Under a seed drone's funnel this body surrounds the seed's way out and carries the flap that meters it, the flap's servo (2 N m) and a 0.2 kg spreader below; 40 a year, outdoors. From the middle of the flap's level shaft, the funnel's flat face is 9 mm above, with a 44 x 50 mm opening, 50 along the shaft, and M3 threads 40 mm across and 32 mm along from the centre, while four M3 spacers for the spreader begin 9 mm below, at 40 and 50 mm. The shaft runs in two flanged bushes, 8 mm outside and 6 mm long, with flanges against faces 38 mm either way, and the inner face of the servo's ears is 69 mm along, with holes 14.65 mm to one side and 34.85 mm to the other, in pairs 10 mm apart.

Funnel and spreader set the height at 18 mm, and the bushes set the length at 76 mm. Inside that, a printed ASA block joins throat, bush seats and servo mount in one piece, with no mould to pay for.

The throat repeats the funnel's 44 x 50 mm, so no ledge catches seed. Beside it, two pockets 18 mm wide save material and leave 3 mm walls. Rounded ears reach out to the spacers' screws.

Two posts of 10 x 18 mm carry the servo. Its stall torque puts 2 / 0.0495 = 40 N on each, 31 mm out, which makes about 2.3 MPa. The body is printed flat, so the layers run along the posts, and they bend without being pulled apart.

The flap must turn freely in a close throat, so its two bushes have to line up. Their seats are printed a little small and reamed to 8 mm in one pass. The program draws them as reamed, so the bore must be set to 7.7 mm for the print.

The part in CadQuery (millimetres):

```python
"""Dispenser body. Drawn about the gate's axis."""

import math
import cadquery as cq


def four(x, y):
    return [(x, y), (-x, y), (-x, -y), (x, -y)]


CLEAR = {3: 3.4, 4: 4.5, 5: 5.5}  # clearance holes, ISO 273 medium
PILOT = 2.3  # for 2.9 thread-forming screws in plastic
NECK = (92, 76)
THROAT, NECK_HOLES = (44, 50), four(40, 32)  # for loose seed of 0.5 to 6 mm: the open flap leaves two slots of 18
DISPENSER_H = 18
POSTS = four(40, 50)
POST_EAR = 10
GATE_BUSH_D = 8
GATE_COUPLER = NECK[1] / 2 + 1.6
SERVO_HOLES = [(x, y) for x in (14.65, -34.85) for y in (5, -5)]  # standard servo ears, 49.5 x 10
SERVO_EAR = 2.5
SERVO_COLLAR = 11.6
COUPLER_L = 20
SERVO_BACK = COUPLER_L + 0.3 + SERVO_COLLAR  # from the coupler's mouth to the ears' far side

# The two posts under a servo's ears
posts = (
    cq.Workplane("XZ", origin=(0, GATE_COUPLER + SERVO_BACK - SERVO_EAR, 0))
    .pushPoints([(15.5, 0), (-35.7, 0)])
    .rect(10, DISPENSER_H)
    .extrude(SERVO_BACK + 2)
    .pushPoints(SERVO_HOLES)
    .circle(PILOT / 2)
    .cutBlind(10)
)

side_slots = (
    cq.Workplane("XY")
    .pushPoints([(34, 0), (-34, 0)])
    .box(18, THROAT[1], DISPENSER_H)
    .edges("|Z")
    .fillet(3)
)

ears = (
    cq.Workplane("XY")
    .pushPoints([(x, y - math.copysign(0.75 * POST_EAR, y)) for x, y in POSTS])
    .slot2D(2.5 * POST_EAR, POST_EAR, 90)
    .extrude(DISPENSER_H / 2, both=True)
)

screw_holes = (
    cq.Workplane("XY")
    .pushPoints(NECK_HOLES + POSTS)
    .circle(CLEAR[3] / 2)
    .extrude(DISPENSER_H, both=True)
)

gate_bore = cq.Workplane("XZ").circle(GATE_BUSH_D / 2).extrude(NECK[1] / 2, both=True)

dispenser = (
    cq.Workplane("XY")
    .box(*NECK, DISPENSER_H)
    .edges("|Z")
    .fillet(5)
    .cut(cq.Workplane("XY").box(*THROAT, DISPENSER_H))
    .cut(side_slots)
    .union(ears)
    .union(posts)
    .cut(screw_holes)
    .cut(gate_bore)
)

result = dispenser
```
